In a laser welding head, this part holds the focusing lens and takes the drawer with its cover glass. The datum is the beam axis at the part's top face, z up.

The head above has four M4 threads at (±21, ±21) and two 4 mm pins at (±21, 0), which stand 4 mm out; the one at x = 21 is a diamond pin. The lens is 30 mm across and 5 mm thick, pressed by an O-ring of 2 mm cord. The beam needs 24 mm clear.

An air-jet block closes the underside at z = −26 and shares the M4 screws. The drawer slides on it from +x. It is 33.7 mm wide, 7.8 mm high and reaches x = −17.5; its front lip bears at x = 26 and takes an M3 screw at z = −12. On the glass lies an O-ring of 2 mm cord, 24 mm inside, which stands 0.5 mm above the drawer and seals against the metal over it. Clean air from an M5 fitting must fill the space between lens and glass. Build rate is 200 a year.

Lens and drawer must stay true to one beam, so both seats are cut in a single block of 6061, milled from its two ends and anodised. It is 52 mm square, which brings its side to the drawer's lip.

The lens seat is 30.1 mm wide and 6.5 mm deep. That leaves 1.5 mm for the 2 mm cord, a squeeze of a quarter. The drawer's slot is 34 mm wide and 8 mm high, open to +x and to the underside, where the air-jet block closes it. Between the two remain 11.5 mm of metal with the 24 mm beam hole through it.

The M5 air hole enters this middle part from the −y side and breaks into the beam hole, so air reaches the closed room and nothing else.

The drawer's O-ring closes that room from below. With the drawer resting on the air-jet block, the ring stands 0.3 mm higher than the slot's ceiling, and sharp edges at the slot's mouth and at the beam hole would cut it on its way in. So the ceiling has a lead-in at the mouth, 2 mm long and 0.7 mm high, which takes the ring even when the drawer is lifted against the ceiling and the ring stands 0.5 mm above it. The beam hole's lower edge has a round of 0.3 mm. It ends at 24.6 mm across, inside the ring's crown at 26 mm, which still seals on flat metal.

Long M4 screws pass through the corners, with 1.75 mm of wall to the slot. Two reamed holes for the pins put the lens back on the beam after the block has been off.

CAD program (OpenSCAD, mm):

```openscad
// Focus block. The origin is on the robot flange's face: the beam axis lies at x = 120, y = 0, and the block's top face at z = -95.

$fn = 96;
eps = 0.01;

PITCH_3 = 0.5;
CLEAR_4 = 4.5;

PIN_D = 4;
PIN_OUT = 4;
BEAM_X = 120;
BEAM_D = 24;
BODY_Z = -95;
BOLT_AT = 21;
LENS_D = 30;
LENS_SEAT = 6.5;
LENS_LEAD = 0.3;
FOCUS_HALF = 26;
FOCUS_H = 26;
FOCUS_BOTTOM = BODY_Z - FOCUS_H;
DRAWER_HALF = 17;
DRAWER_T = 8;
// The drawer's O-ring stands above the slot's ceiling: a lead-in at the mouth and a round on the beam hole's edge let it in uncut
SLOT_CEILING = FOCUS_BOTTOM + DRAWER_T;
SLOT_MOUTH = BEAM_X + FOCUS_HALF;
LEAD_IN = [2, 0.7];  // length, and height at the mouth; the cut runs on as far again outside
BEAM_ROUND = 0.3;
SIDE_Z = FOCUS_BOTTOM + 14;  // height of the latch and air holes

// A rectangle from corner to corner, with rounded corners
module oblong(u0, u1, v0, v1, r) {
    offset(r = r) offset(delta = -r)
        translate([u0, v0]) square([u1 - u0, v1 - v0]);
}

// A flat-bottomed hole, down from the origin
module drill(d, depth) {
    translate([0, 0, -depth]) cylinder(d = d, h = depth + eps);
}

// A blind tapped hole: the thread's depth, then three pitches of tap drill
module tap(d, depth, pitch) {
    drill(d, depth);
    drill(d - pitch, depth + 3 * pitch);
}

// A round, flat-bottomed bore with a lead-in chamfer
module seat(d, depth, lead) {
    r = d / 2;
    rotate_extrude()
        polygon([[0, eps], [r + lead, eps], [r + lead, 0], [r, -lead], [r, -depth], [0, -depth]]);
}

// The beam hole, with a round on its edge at the slot's ceiling
module beam() {
    r = BEAM_D / 2;
    rotate_extrude()
        polygon(concat(
            [[0, SLOT_CEILING - 1], [r + BEAM_ROUND, SLOT_CEILING - 1]],
            [for (i = [0:12]) let (a = 270 - i * 7.5)
                [r + BEAM_ROUND + BEAM_ROUND * cos(a), SLOT_CEILING + BEAM_ROUND + BEAM_ROUND * sin(a)]],
            [[r, BODY_Z + eps], [0, BODY_Z + eps]]
        ));
}

module slot() {
    translate([0, 0, FOCUS_BOTTOM - eps])
        linear_extrude(DRAWER_T + eps)
            oblong(BEAM_X - 18, BEAM_X + 40, -DRAWER_HALF, DRAWER_HALF, 5.5);
}

module lead_in() {
    translate([0, DRAWER_HALF, 0]) rotate([90, 0, 0])
        linear_extrude(2 * DRAWER_HALF)
            polygon([
                [SLOT_MOUTH - LEAD_IN[0], SLOT_CEILING],
                [SLOT_MOUTH - LEAD_IN[0], SLOT_CEILING - eps],
                [SLOT_MOUTH + LEAD_IN[0], SLOT_CEILING - eps],
                [SLOT_MOUTH + LEAD_IN[0], SLOT_CEILING + 2 * LEAD_IN[1]]
            ]);
}

difference() {
    translate([0, 0, FOCUS_BOTTOM])
        linear_extrude(FOCUS_H)
            oblong(BEAM_X - FOCUS_HALF, BEAM_X + FOCUS_HALF, -FOCUS_HALF, FOCUS_HALF, 3);

    // Lens seat and beam
    translate([BEAM_X, 0, BODY_Z]) seat(LENS_D + 0.1, LENS_SEAT, LENS_LEAD);
    translate([BEAM_X, 0, 0]) beam();

    // Bolts and pins
    for (x = [-BOLT_AT, BOLT_AT]) {
        for (y = [-BOLT_AT, BOLT_AT])
            translate([BEAM_X + x, y, BODY_Z]) drill(CLEAR_4, FOCUS_H + eps);
        translate([BEAM_X + x, 0, BODY_Z]) drill(PIN_D, PIN_OUT + 1);
    }

    // Drawer slot
    slot();
    lead_in();

    // Latch
    translate([BEAM_X + FOCUS_HALF, 0, SIDE_Z]) rotate([0, 90, 0]) tap(3, 7, PITCH_3);

    // Air, tapped through into the beam hole
    translate([BEAM_X, -FOCUS_HALF, SIDE_Z]) rotate([90, 0, 0]) drill(5, FOCUS_HALF - 11);
}
```
